A short dosing tube bolts to the front of a mortar hopper and carries the whole mixing tube ahead of it. I need the flange at its rear end.

Datum: the tube's axis and the joint face. The tube's end is turned to 138 mm and gets welded in. The hopper's 8 mm flange is bored 166 mm and ends 112 mm below the axis; in it lies a foam ring, 164 mm outside and 135 mm inside, that this part squeezes to 8 mm. Two M12 swing bolts stand at axis height, 168 mm to each side, and must swing outwards once their nuts are slack. A carrying handle of 10 mm rod has its feet on the front face, 55 mm each side of the centre and starting 105 mm above the axis.

With the mixing tube full, the overhang pulls with about 800 N m, estimated. Outdoors; 300 a year.

The overhang tips the flange about the lower edge of the hopper's flange, 112 mm under the axis. That takes 800 / 0.112 = 7.1 kN, or 3.6 kN a bolt. Between bolt and tube the plate bends with some 350 N m over a section about 250 mm high. At 10 mm thick that is roughly 85 MPa, comfortable for S355.

The outline follows the load: tall at the tube, narrowing to 50 mm high ears at 186 mm. Each ear has a 14 mm slot, open outwards, so a bolt swings clear with its nut still on. The top edge goes up to 135 mm, which gives each handle foot 30 mm of face to be welded on.

The 138.3 mm bore slips over the turned tube end. Around it the face is flat, so it squeezes the foam ring and then stops metal to metal on the hopper's flange. It is laser cut, welded and powder coated.

CAD program (OpenSCAD, mm):

```openscad
// Dosing flange.

$fn = 96;

SPIGOT_D = 138;
SWING_Y = 168;
EAR_Y = 186;
EAR_H = 25;
FLANGE_T = 10;

// An outline from its right half.
function both(half) = concat(
    half,
    [for (i = [len(half) - 1 : -1 : 0]) [-half[i].x, half[i].y]]
);

outline = both([[70, -118], [EAR_Y, -EAR_H], [EAR_Y, EAR_H], [70, 135]]);
t = FLANGE_T;
bore = SPIGOT_D + 0.3;

// Slot along x, centred, with its overall length.
module slot(length, d) {
    hull()
        for (x = [-1, 1] * (length - d) / 2)
            translate([x, 0])
                circle(d = d);
}

linear_extrude(height = t)
    difference() {
        offset(r = 8)
            offset(delta = -8)
                polygon(outline);

        circle(d = bore, $fn = 240);

        for (x = [SWING_Y + 20, -SWING_Y - 20])
            translate([x, 0])
                slot(42 + 14, 14);
    }
```
